In a two-part resin dispenser this body shuts off resin and hardener just above the mixing tube, at up to 30 bar. Two 6 mm rods, 34 mm apart, move down 10 mm to open. Each runs in a lower seal of 6 x 12 x 4 and an upper one of 6 x 10 x 4, with a spacer between. Take the underside's middle as datum. The outlet screws on below with M4 at (±13, ±12). Air cylinders 32 mm square stand on top, each with two M4 screws on a diagonal, 11.5 mm off the rod both ways; their 8 mm rods reach 14 mm down and are screwed to the valve rods there by hand. Cocks with R1/8 threads enter at both sides. Solvent comes in through an M5 check valve and must reach the outlet below the seals. A plate behind carries everything by M4 screws at (±6.5, 39) and (±29, 8). The shops need 150 a year.

Everything meets in one body, so I mill it from a 6061-T6 block, 70 x 36 x 92 mm, and anodise it.

Each rod has a stepped bore from below: 12 mm for 40 mm, 10 mm for the next 4, then 6.2 mm as a guide. Because the upper seal is the smaller, it slides past the side inlet without touching its edge. The inlets lie 31 mm up, between the two seals.

Two windows, 15 x 28 mm, go right through from 57 to 85 mm up. The rods are joined there, and a leak past the upper seal shows there before it reaches a cylinder.

The solvent passage enters 19 mm up and 11.5 mm behind the rods' line, 3.4 mm clear of the hardener bore, then drops through a 3 mm hole to the underside.

The inner plate screws leave 2.25 mm to the bores. At 30 bar that wall sees about 3 x 12 / (2 x 2.25) = 8 MPa. Two 4 mm dowel holes fix the block's position on its plate.

The part in CadQuery (millimetres):

```python
"""Valve block."""

import cadquery as cq


def grid(xs, ys):
    """All points of a hole pattern; each coordinate is a number or several."""
    xs, ys = [v if isinstance(v, (tuple, list, range)) else (v,) for v in (xs, ys)]
    return [(x, y) for x in xs for y in ys]


def both(v, about=0):
    return (about - v, about + v)


G18 = 9.728  # ISO 228 and ISO 7 pipe threads, major diameters
PITCH = {3: 0.5, 4: 0.7, 5: 0.8, 6: 1, 8: 1.25, 12: 1, 16: 2}
CLEAR = {3: 3.4, 4: 4.5, 5: 5.5, 6: 6.6}
COUNTERBORE = {3: 6.2, 4: 8, 5: 9.5, 6: 11}
SLIP = 0.02
VALVE = (70, 36, 92)
ROD_X = 17
WINDOW_W, WINDOW_Z, WINDOW_R = 15, (57, 85), 3.5
SEAL = (6, 12, 4)
UPPER_SEAL = (6, 10, 4)
SEAL_BORE_L = 40
ROD_BORE = 6.2
PORT_Z, PORT_THREAD, PORT_BORE = 31, 9, 8.8  # Rp1/8 to ISO 7
FLUSH_AT, FLUSH_D = (-6, 11.5, 19), 3
VALVE_SCREWS = grid(both(6.5), 39) + grid(both(29), 8)
VALVE_DOWELS, VALVE_SPARES = grid(both(29), 58), grid(both(29), 17)
OUTLET_SCREWS = grid(both(13), both(12))
CYLINDER_HOLES = 11.5
CYLINDER_SCREWS = [(s * (ROD_X + k * CYLINDER_HOLES), s * k * CYLINDER_HOLES) for s in (-1, 1) for k in (-1, 1)]
RODS = grid(both(ROD_X), 0)
VALVE_SEAT = VALVE[1] - 4

# The faces of the block, each looking outward; y is up on the four sides
wide, deep, high = VALVE
TOP = cq.Plane((0, 0, high), (1, 0, 0), (0, 0, 1))
BOTTOM = cq.Plane((0, 0, 0), (1, 0, 0), (0, 0, -1))  # y runs to the front
FRONT = cq.Plane((0, -deep / 2, 0), (1, 0, 0), (0, -1, 0))
BACK = cq.Plane((0, deep / 2, 0), (-1, 0, 0), (0, 1, 0))
LEFT = cq.Plane((-wide / 2, 0, 0), (0, -1, 0), (-1, 0, 0))  # x runs to the front
RIGHT = cq.Plane((wide / 2, 0, 0), (0, 1, 0), (1, 0, 0))


def at(body, plane, points):
    """The body, with places for holes at the points of the plane."""
    return body.copyWorkplane(cq.Workplane(plane)).pushPoints(points)


def tap(body, plane, points, size, depth):
    """Blind threads, with the tap drill's run-out below them."""
    body = at(body, plane, points).hole(size, depth)
    return at(body, plane, points).hole(size - PITCH[size], depth + 3 * PITCH[size])


def make_valve_block():
    valve = cq.Workplane("XY").box(*VALVE, centered=(True, True, False))

    windows = (
        cq.Workplane("XY", origin=(0, 0, sum(WINDOW_Z) / 2))
        .pushPoints(RODS)
        .box(WINDOW_W, deep, WINDOW_Z[1] - WINDOW_Z[0])
        .edges("|Y")
        .fillet(WINDOW_R)
    )
    valve = valve.cut(windows)

    valve = at(valve, BOTTOM, RODS).cskHole(SEAL[1], SEAL[1] + 1, 90, SEAL_BORE_L)
    # the upper seal is the smaller, and passes the inlet untouched
    upper = cq.Plane((0, 0, SEAL_BORE_L), (1, 0, 0), (0, 0, -1))
    valve = at(valve, upper, RODS).cskHole(UPPER_SEAL[1], UPPER_SEAL[1] + 1, 90, UPPER_SEAL[2])
    valve = at(valve, BOTTOM, RODS).hole(ROD_BORE, WINDOW_Z[0])
    valve = at(valve, TOP, RODS).hole(8.6, high - WINDOW_Z[1])

    for side in (LEFT, RIGHT):
        valve = at(valve, side, [(0, PORT_Z)]).hole(G18, PORT_THREAD)
        valve = at(valve, side, [(0, PORT_Z)]).hole(PORT_BORE, wide / 2 - ROD_X)

    # solvent and air come in here, and go down past the seats to the outlet
    flush = [(-FLUSH_AT[1], FLUSH_AT[2])]
    valve = at(valve, LEFT, flush).hole(5, 6)
    valve = at(valve, LEFT, flush).hole(5 - PITCH[5], wide / 2 + FLUSH_AT[0] + FLUSH_D)
    valve = at(valve, BOTTOM, [(FLUSH_AT[0], -FLUSH_AT[1])]).hole(FLUSH_D, FLUSH_AT[2])

    valve = at(valve, FRONT, VALVE_SCREWS).cboreHole(CLEAR[4], COUNTERBORE[4], deep - VALVE_SEAT)
    valve = at(valve, BACK, VALVE_DOWELS).cskHole(4 + SLIP, 4 + SLIP + 0.6, 90)
    valve = tap(valve, FRONT, VALVE_SPARES, 4, 8)
    valve = tap(valve, BOTTOM, OUTLET_SCREWS, 4, 11)
    valve = tap(valve, TOP, CYLINDER_SCREWS, 4, 11)
    return valve


result = make_valve_block()
```
